Please design the release button for the locking lever of a drive carrier. One finger presses it from the front, with 10 N at most. It must hold the lever against a 25 N pull, and let it snap shut without being pressed.

With x from the carrier's centre and z back from its front, in mm: the button turns on a 2 mm pin at x -19, z 6.9. The closed lever's two teeth come from the right, one along each side of the channel, 4.3 to 5.7 from its middle. They end at x -19.7 and have their front faces at z 1.85 and their backs at z 3.9. A coil spring, 3.5 across, stands at x -24 between the button and a wall at z 9.2. It is 7.4 long at rest and pushes with 4.2 N, rising by 3 N/mm. A fixed boss 4.8 across, centred at x -29.4, ends at z 5.2. The channel is 12 wide and starts at x -32. Air should pass. We make 200,000 a year.

A rocker suits the given pin: the finger pushes on one side and the catch swings sideways in front of it. The catch reaches x -18.9, so it lies 0.8 mm under the teeth. It sits 5.1 mm in front of the pin; a turn of 16° moves it 1.4 mm and clears the teeth by 0.6 mm. The boss then stops the button.

The teeth pull almost in line with the pin, so a 25 N tug on the lever hardly turns the button. Closing the lever pushes the catch aside, and the spring returns it until the tail rests on the wall.

Pressed, the spring gives 9 N at 5 mm from the pin. At the nearest of three grip ribs, 6.2 mm out, the finger needs 7.3 N.

Moulded polycarbonate takes the catch's load. Two cheeks carry the pin holes, and the catch is the face's edge in front of them; slides form both. A peg centres the spring, and two windows in the face pass air.

The part in CadQuery (millimetres):

```python
"""Button. A rocker: a press on its face swings the catch from under the lever's teeth. Its tail rests on the wall behind it."""

from math import radians, tan
import cadquery as cq

SIDES = (-1, 1)
BEZEL_H = 10.6
BACK_Z = 9.2
ROCKER_D = 2
PIN_PLAY = 0.2
CHEEK_IN = 4.3
CHEEK_OUT = 5.7
CHEEK_DRAFT = 0.7
ROCKER = (-19, 6.9)
BUTTON_X = -30.7
BUTTON_FACE = 0.4
BUTTON_BACK = 1.8
CATCH_X = -18.9
CATCH_Z = BUTTON_BACK
BUTTON_INLET = (-29.2, -21, 1.8)
COIL_X = -24
COIL_D = 3.5
COIL_WIRE = 0.5


def channel(floor, left, right, inside=CHEEK_IN):
    """The room between the button's two cheeks."""
    top = floor + BEZEL_H
    half = inside + floor * tan(radians(CHEEK_DRAFT))
    half_top = inside + top * tan(radians(CHEEK_DRAFT))
    return (
        cq.Workplane("YZ", origin=(left, 0, 0))
        .polyline([(-half, floor), (half, floor), (half_top, top), (-half_top, top)])
        .close()
        .extrude(right - left)
        .edges("|X and <Z")
        .fillet(0.5)
    )


x, z = ROCKER
catch = [(CATCH_X - 0.8, BUTTON_FACE), (CATCH_X, CATCH_Z - 0.3), (CATCH_X, CATCH_Z), (CATCH_X - 1.3, CATCH_Z), (CATCH_X - 1.3, CATCH_Z + 1.6), (x - 0.2, z - 2)]
tail = [(x + 1.2, z - 1.6), (x + 3.4, BACK_Z - 1), (x + 3.4, BACK_Z), (x + 2, BACK_Z), (x, z + 1.9)]
button = (
    cq.Workplane("XZ")
    .polyline([(BUTTON_X + 0.6, BUTTON_FACE), *catch, *tail, (x - 1.8, z + 0.8), (x - 5, BUTTON_BACK), (BUTTON_X, BUTTON_BACK)])
    .close()
    .extrude(CHEEK_OUT, both=True)
    .edges("|Y")
    .edges(cq.selectors.NearestToPointSelector((x - 5, 0, BUTTON_BACK)))
    .fillet(2)
)
button = button.union(cq.Workplane("XZ").center(x, z).circle(2.15).extrude(CHEEK_OUT, both=True))
button = button.cut(cq.Workplane("XZ").center(x, z).circle((ROCKER_D + PIN_PLAY) / 2).extrude(CHEEK_OUT + 1, both=True))
button = button.cut(channel(BUTTON_BACK, BUTTON_X - 2, x + 5))

button = button.union(
    cq.Workplane("XY", origin=(COIL_X, 0, BUTTON_BACK))
    .circle(COIL_D / 2 - COIL_WIRE - 0.1)
    .extrude(1, taper=10)
)

# air windows
x0, x1, y0 = BUTTON_INLET
button = button.cut(
    cq.Workplane("XY")
    .pushPoints([((x0 + x1) / 2, s * (y0 + CHEEK_IN) / 2) for s in SIDES])
    .rect(x1 - x0, CHEEK_IN - y0)
    .extrude(BUTTON_BACK + 0.6)
    .edges("|Z")
    .fillet(0.5)
)

# grip ribs
button = button.union(
    cq.Workplane("YX", origin=(BUTTON_X + 3.5, 0, BUTTON_FACE))
    .rarray(1, 2, 1, 3)
    .slot2D(3, 1)
    .extrude(0.3, taper=20)
)

result = button
```
